The spindle of our wafer prealigner turns the chuck without end at up to 60 rpm and brings it vacuum, 60 kPa below atmosphere. Yearly need: 300.

Heights are from the housing's flange seat, positive toward the drive:

- Chuck: 8 mm bore, seated against a shoulder at -21 mm; its face seal needs the spindle to end at -27.5 mm. Its M3 set screw sits at -24 mm.
- Bearing 6900, 10 mm bore, -19 to -13 mm. Its outer ring rests on a housing shoulder on the drive side.
- Two O-rings, 10 x 1.5 mm, rub on the spindle at -9.5 and -0.5 mm. Vacuum arrives between them, at -5 mm.
- Bearing 608, 8 mm bore, 40.7 to 47.7 mm. A wave washer pushes its outer ring toward the drive, and the spindle must take that thrust.
- Belt pulley: 6 mm bore, 57 to 72.5 mm, M4 set screw at 61.25 mm. The belt drives with up to 42 N.

The seals are greased, and the room is clean.

What wears this shaft is the pair of O-rings, so it is 440C, a stainless steel that hardens. It is turned from bar, induction hardened under the seals only, and ground. All three journals are ground in one holding, which keeps the bearings and the seals in line. Grooves beside the shoulders let the wheel run out.

A 13 mm collar bears on the 6900, and an M8 x 0.75 thread behind the 608 takes a nut. The washer's push then runs through the nut and the spindle to the collar, and preloads both bearings.

The 3.2 mm vacuum bore starts at the nose and ends blind at -3 mm, just past a 2.5 mm cross port, so no air can come in from the drive end. The port's edge is countersunk, because one O-ring passes over it during assembly.

Diameters step down from the collar to each end, so bearings and pulley go on from the drive side. Flats under both set screws stop chuck and pulley from slipping round.

The model, in FreeCAD:

```python
"""Spindle."""

import FreeCAD as App
import Part
from FreeCAD import Vector

PLATE_T = 19
PORT_Z = -5
SPINDLE_D, SPINDLE_BORE, SPINDLE_PORT_D, SPINDLE_TOP = 10, 3.2, 2.5, 72
NOSE_BEARING = (10, 13.8, 22, 6)
TAIL_BEARING = (8, 12.5, 22, 7)
HOUSING_H = 48
NOSE_TOP, TAIL_TOP = NOSE_BEARING[3] - PLATE_T, HOUSING_H - 0.3
TAIL_Z, SPINDLE_BORE_END = TAIL_TOP - TAIL_BEARING[3], PORT_Z + 2
SEAL_LAND_TOP = 3
JOURNALS = [(SPINDLE_D + 0.004, (-PLATE_T, NOSE_TOP)),  # k5, under the nose bearing
            (SPINDLE_D - 0.02, (NOSE_TOP, SEAL_LAND_TOP + 1)),  # f7, under the rotary seals
            (TAIL_BEARING[0], (TAIL_Z, TAIL_TOP - 1))]  # j5, under the tail bearing
WHEEL_RELIEF, THREAD_RELIEF = (0.9, 0.2), (1.6, 0.55)  # width and depth of the grooves in which a grinding wheel and a thread run out
NOSE_SEAT_D, NOSE_FLAT, TAIL_SEAT_D, TAIL_FLAT = 8, 3.5, 6, 2.5
COLLAR_Z, NOSE_Z = -21, -27.5
CHUCK_SCREW_Z = -24
PULLEY_Z = 57
HUB_H = 8.5
X = Vector(1, 0, 0)
Z = Vector(0, 0, 1)


def both(width):
    return -width / 2, width / 2


def block(x, y, z):
    return Part.makeBox(x[1] - x[0], y[1] - y[0], z[1] - z[0], Vector(x[0], y[0], z[0]))


def turned(profile):
    """A profile of (radius, z) points, revolved about z."""
    points = [Vector(r, 0, z) for r, z in profile]
    face = Part.Face(Part.makePolygon(points + points[:1]))
    return face.revolve(Vector(0, 0, 0), Z, 360)


def groove(inside, outside, z):
    """A ring groove about z, between two diameters."""
    return turned([(inside / 2, z[0]), (outside / 2, z[0]), (outside / 2, z[1]), (inside / 2, z[1])])


def drill(at, way, d, depth):
    return Part.makeCylinder(d / 2, depth, at, way)


def sink(at, way, d):
    return Part.makeCone(d / 2, 0, d / 2, at, way)


(shaft, _), (seal, (_, seal_end)), (tail, (_, tail_end)) = ((d / 2, span) for d, span in JOURNALS)
nose, collar, waist, seat = NOSE_SEAT_D / 2 - 0.01, NOSE_BEARING[1] / 2 - 0.4, SPINDLE_D / 2 - 0.1, TAIL_SEAT_D / 2 - 0.01
spindle = turned([(0, NOSE_Z), (nose - 0.3, NOSE_Z), (nose, NOSE_Z + 0.3), (nose, COLLAR_Z), (collar, COLLAR_Z), (collar, -PLATE_T), (shaft, -PLATE_T),
                  (shaft, NOSE_TOP), (seal, NOSE_TOP), (seal, seal_end), (waist, seal_end + 1), (waist, TAIL_Z - 0.8), (waist - 0.2, TAIL_Z),
                  (tail, TAIL_Z), (tail, PULLEY_Z - 0.5), (tail - 0.5, PULLEY_Z), (seat, PULLEY_Z), (seat, SPINDLE_TOP - 0.5), (seat - 0.5, SPINDLE_TOP), (0, SPINDLE_TOP)])
for r, z, (width, depth) in ((SPINDLE_D / 2, -PLATE_T, WHEEL_RELIEF), (tail, TAIL_Z, WHEEL_RELIEF), (tail, tail_end, THREAD_RELIEF)):
    spindle = spindle.cut(groove(2 * (r - depth), 2 * collar, (z, z + width)))
spindle = spindle.cut(drill(Vector(0, 0, NOSE_Z), Z, SPINDLE_BORE, SPINDLE_BORE_END - NOSE_Z))
spindle = spindle.cut(drill(Vector(0, 0, PORT_Z), -X, SPINDLE_PORT_D, collar))
spindle = spindle.cut(sink(Vector(-shaft, 0, PORT_Z), X, SPINDLE_PORT_D + 0.9))  # so that its edge spares the seal that it passes on the way in
for flat, z in ((NOSE_FLAT, CHUCK_SCREW_Z), (TAIL_FLAT, PULLEY_Z + HUB_H / 2)):  # for the set screws
    spindle = spindle.cut(block((-shaft, -flat), both(SPINDLE_D), (z - 2.2, z + 2.2)))

result = spindle.removeSplitter()
Part.show(result)
```
